- Job: take the drive from a small servo motor into the first wheel, at 4:1.
- Datum: the motor's mounting face, heights upward.
- Motor shaft: 1.0 mm, with a straight knurl 1.09 mm over its ridges from 1.55 to 2.75 mm; the shaft ends at 2.95 mm. The motor stalls at 3.9 mN·m and runs at up to 21,000 rpm.
- Wheel: 36 teeth, module 0.3, 20°, profile shift −0.55, axis 6.75 mm away, teeth from 1.85 to 2.65 mm.
- Room: a round chamber that narrows from 4.05 to 3.8 mm, with its ceiling at 3.2 mm. The motor is fitted with the pinion already on it, through the wide end.
- Runs in grease. 50,000 a year.

Four to one into 36 teeth means 9 teeth. Cut without shift they would be undercut, so they get +0.55, which also matches the wheel at 6.75 mm.

That shift has a cost at the tips. At full height the teeth would run out to points, so the blank is turned 0.12 mm smaller, to 3.51 mm. This leaves a land of about 0.1 mm and at least 0.14 mm of air to the chamber.

The tooth force is only 3.9 mN·m / 1.35 mm = 2.9 N, so free-cutting brass will do, turned from bar and hobbed. The 1.0 mm bore lets each knurl ridge bite 0.045 mm deep, with 0.64 mm of brass between bore and tooth root. A 0.2 mm chamfer at one end guides the shaft in.

The length is 1.6 mm. It uses the whole knurl, ends flush with the shaft and overlaps the wheel on both sides.

CAD program (CadQuery, mm):

```python
"""Motor pinion. z = 0 is its end towards the motor, 1.35 mm above the motor's mounting face."""

from math import acos, cos, pi, radians, sin, tan
import cadquery as cq


class Teeth:
    def __init__(self, module, count, shift, topped=0.0, backlash=0.015):
        self.module = module
        self.count = count
        self.shift = shift
        self.topped = topped
        self.backlash = backlash


BEVEL = 0.2
PRESSURE_ANGLE, ROOT_FILLET = 20, 0.3
MOTOR_TEETH = Teeth(0.3, 9, 0.55, 0.12, 0.03)
BREAK = 0.1  # chamfer on turned edges
MOTOR_PINION_L, MOTOR_PINION_BORE = 1.6, 1.0


def tip_d(t):
    return t.module * (t.count + 2 + 2 * t.shift) - t.topped


def root_d(t):
    return t.module * (t.count - 2.5 + 2 * t.shift)


def half_pitch(t):
    return 180 / t.count


def gaps(t, length):
    """The tooth gaps of a gear with a tooth on +x."""
    alpha, pitch_r = radians(PRESSURE_ANGLE), t.module * t.count / 2
    base_r, root_r, end_r = pitch_r * cos(alpha), root_d(t) / 2, tip_d(t) / 2 + 0.01
    width = t.module * (pi / 2 - 2 * t.shift * tan(alpha)) + t.backlash

    def on_flank(r, side):
        phi = acos(min(base_r / r, 1))
        angle = width / (2 * pitch_r) - tan(alpha) + alpha + tan(phi) - phi
        return (r * cos(angle), side * r * sin(angle))

    radii = [base_r + (end_r - base_r) * (k / 4) ** 1.5 for k in range(5)]
    lower = [on_flank(r, -1) for r in radii]
    upper = [on_flank(r, 1) for r in reversed(radii)]
    gap = (
        cq.Workplane("XY")
        .moveTo(*on_flank(root_r, -1))
        .lineTo(*lower[0])
        .spline(lower[1:], includeCurrent=True)
        .lineTo(end_r + t.module, 0)
        .lineTo(*upper[0])
        .spline(upper[1:], includeCurrent=True)
        .lineTo(*on_flank(root_r, 1))
        .threePointArc((root_r, 0), on_flank(root_r, -1))
        .close()
        .extrude(length)
        .edges("|Z")
        .edges("<X")
        .fillet(ROOT_FILLET * t.module)
    )
    return (
        cq.Workplane("XY")
        .polarArray(0, half_pitch(t), 360, t.count)
        .eachpoint(lambda loc: gap.val().moved(loc))
    )


result = (
    cq.Workplane("XY")
    .circle(tip_d(MOTOR_TEETH) / 2)
    .extrude(MOTOR_PINION_L)
    .edges("%CIRCLE")
    .chamfer(BREAK)
    .cut(gaps(MOTOR_TEETH, MOTOR_PINION_L))
    .faces("<Z")
    .workplane(origin=(0, 0, 0))
    .cskHole(MOTOR_PINION_BORE, MOTOR_PINION_BORE + 2 * BEVEL, 90)
)
```
